This part closes the rear of an oval air cylinder and is also the gripper's mounting face. Datum: centre of the joint face, z toward the cylinder.
- Cylinder: 142 x 61 mm oval, with a 3 mm lead-in at 20°.
- Piston: stops at z = 7 with up to 7.5 kN; its tail, 133 x 52 mm, then reaches back to z = -8.
- Housing, 170 x 82 mm: M6 threads at (±50, ±35.5), (-20, 35.5) and (20, -35.5); 4 mm dowels at (-5.5, 35) and (10, -35), standing out 10 mm.
- Air at up to 8 bar arrives at (75, -11) and must get behind the piston. The rod side's air arrives at (76, 4).
- Both air circuits must also be reachable from the rear without hoses.
- Customer's plate: four M10 at (±77, ±33), with 14 mm sleeves.
- Screw heads may not stand out at the rear.

The cover must stop the piston, pass air and carry the gripper. It is milled from 7075-T6 plate in two set-ups and hard-anodised.

A spigot 7 mm high enters the bore with 0.1 mm of play a side and carries the seal beyond the lead-in. Its rim is the piston's stop: about 3 mm wide and 340 mm round, it sees some 7 MPa at 7.5 kN.

Inside it a well, 9 mm below the joint, takes the piston's tail with 1 mm to spare. An undercut, 3 mm high, joins the well to the air crossing, so the air has a way in even when the piston rests on the rim.

At 17 mm thick, 8 mm remain under the well. The six M6 heads lie in notches 6.5 mm deep and carry 1.25 kN each. Two M5 ports with O-ring seats open to the rear. The sleeve seats leave only 1 mm to the edges, which the given pattern forces.

The part in CadQuery (millimetres):

```python
"""Cover."""

import math
import cadquery as cq

G18 = 9.728  # ISO 228 G1/8
THREADS = {2.5: (0.45, 2.05), 4: (0.7, 3.3), 5: (0.8, 4.2), 6: (1, 5), 8: (1.25, 6.8), 10: (1.5, 8.5), 12: (1.75, 10.2), G18: (0.907, 8.8)}  # pitch, tap drill
DRILL_POINT = 140
MOUTH, SMALL_MOUTH = 0.4, 0.2  # lead-in chamfers
EDGE = 0.3  # broken edges, and the seam between cover and housing
COAT_ROOM = 0.04  # on the diameter of a seat that is H7 once it is hard-anodised
WIDTH = 170
THICK = 82
BORE_L = 142
BORE_W = 61
LEAD_IN = 3
CROSSING_A = (75, -11)
CROSSING_B = (76, 4)
COVER_T = 17
BASE_X, BASE_Y, BASE_THREAD = 77, 33, 10
BASE_SLEEVE_D, BASE_SLEEVE_DEPTH = 14, 3  # seat of a centring sleeve 14 h6
COVER_SCREW_XS, COVER_SCREW_Y = (-50, -20, 50), 35.5
COVER_SCREW_HOLE = 6.6
NOTCH_W, NOTCH_DEPTH = 12, 6.5
DOWEL_XS = (-5.5, 10)
DOWEL_Y = 35
DOWEL_L = 20
DOWEL_IN = 10
DOWEL_DRILL = 3.8
DOWEL_SLIP = 4.05
DOWEL_VENT = 3
SPIGOT_H, SPIGOT_PLAY = 7, 0.1  # its rim is the piston's rear stop
WELL_INSET, WELL_DEPTH = 4, 9  # takes the piston's tail
FEED_D, FEED_H, FEED_AT = 28, 3, (60.5, -8)  # an undercut from the well to the crossing of port A
COVER_GROOVE = (LEAD_IN, 2.7, 1.6)
DIRECT_A, DIRECT_B = (44, -11), CROSSING_B  # hose-free ports in the base face
DIRECT_THREAD, DIRECT_SEAT_D, RING_SEAT_DEPTH = (5, 10), 7, 1.15
CROSSING_SEAT_D = 8
SIDES = (1, -1)
FACE = THICK / 2
COVER_SCREWS = [(s * x, s * COVER_SCREW_Y) for s in SIDES for x in COVER_SCREW_XS]
DOWELS = [(x, s * DOWEL_Y) for x, s in zip(DOWEL_XS, SIDES)]
CROSSINGS = [CROSSING_A, CROSSING_B]
BASE_HOLES = [(s * BASE_X, k * BASE_Y) for s in SIDES for k in (s, -s)]


def tan(degrees):
    return math.tan(math.radians(degrees))


def hole(*steps, mouth=MOUTH, point=False):
    """A stepped hole down from z = 0: (diameter, depth) for each step, a chamfered mouth, and the drill's point if it is blind."""
    outline, top = [(0, 0), (steps[0][0] / 2 + mouth, 0)], mouth
    for d, depth in steps:
        outline += [(d / 2, -top), (d / 2, -depth)]
        top = depth
    outline.append((0, -top - point * steps[-1][0] / 2 / tan(DRILL_POINT / 2)))
    return cq.Workplane("XZ").polyline(list(dict.fromkeys(outline))).close().revolve(360, (0, 0, 0), (0, 1, 0))


def in_front(points, tool):
    """Copies of a hole that go down from the seam."""
    return cq.Workplane("XY").pushPoints(points).eachpoint(lambda loc: tool.val().moved(loc), True)


def in_rear(points, tool):
    """Copies of a hole that go up from the base face."""
    upward = tool.rotate((0, 0, 0), (1, 0, 0), 180)
    return in_front(points, upward).translate((0, 0, -COVER_T))


def oval(z, inset=0):
    """The outline of the bore, or of something that lies so far inside it."""
    return cq.Workplane("XY", origin=(0, 0, z)).slot2D(BORE_L - 2 * inset, BORE_W - 2 * inset)


def oval_groove(start, width, depth):
    return oval(start, -1).extrude(width).cut(oval(start, depth).extrude(width))


cover = cq.Workplane("XY").rect(WIDTH, THICK).extrude(-COVER_T).faces("|Z").edges().chamfer(EDGE)

# Spigot with its seal groove, and the well inside it
cover = (
    cover.union(oval(0, SPIGOT_PLAY).extrude(SPIGOT_H))
    .cut(oval_groove(*COVER_GROOVE))
    .cut(oval(-WELL_DEPTH, WELL_INSET).extrude(WELL_DEPTH + SPIGOT_H))
    .faces(">Z")
    .edges()
    .chamfer(MOUTH)
)

# Screw heads lie in notches that are open to the long edges
notches = (
    cq.Workplane("XY", origin=(0, 0, -COVER_T))
    .pushPoints([(x, math.copysign(FACE, y)) for x, y in COVER_SCREWS])
    .slot2D(2 * (FACE - COVER_SCREW_Y) + NOTCH_W, NOTCH_W, 90)
    .extrude(NOTCH_DEPTH)
)
cover = (
    cover.cut(notches)
    .cut(in_front(COVER_SCREWS, hole((COVER_SCREW_HOLE, COVER_T), mouth=0)))
    .cut(in_front(DOWELS, hole((DOWEL_SLIP, DOWEL_L - DOWEL_IN), (DOWEL_DRILL, DOWEL_L - DOWEL_IN + 2), point=True)))
    .cut(in_front(DOWELS, hole((DOWEL_VENT, COVER_T), mouth=0)))
)

# Base mounting, M10 with centring sleeves
cover = cover.cut(in_front(BASE_HOLES, hole((BASE_THREAD, COVER_T)))).cut(
    in_rear(BASE_HOLES, hole((BASE_SLEEVE_D + COAT_ROOM, BASE_SLEEVE_DEPTH), mouth=SMALL_MOUTH))
)

# Hose-free ports, M5 with a seat for an O-ring 4 x 1.5
direct_port = hole((DIRECT_SEAT_D, RING_SEAT_DEPTH), DIRECT_THREAD, (THREADS[5][1], COVER_T + SPIGOT_H), mouth=0)
cover = cover.cut(in_rear([DIRECT_A, DIRECT_B], direct_port))

# Air crossings, and the way of port A into the well
crossing = hole((CROSSING_SEAT_D, RING_SEAT_DEPTH), (THREADS[5][1], WELL_DEPTH), mouth=0, point=True)
feed = cq.Workplane("XY", origin=(*FEED_AT, -WELL_DEPTH)).circle(FEED_D / 2).extrude(FEED_H)
cover = cover.cut(in_front(CROSSINGS, crossing)).cut(feed)

result = cover
```
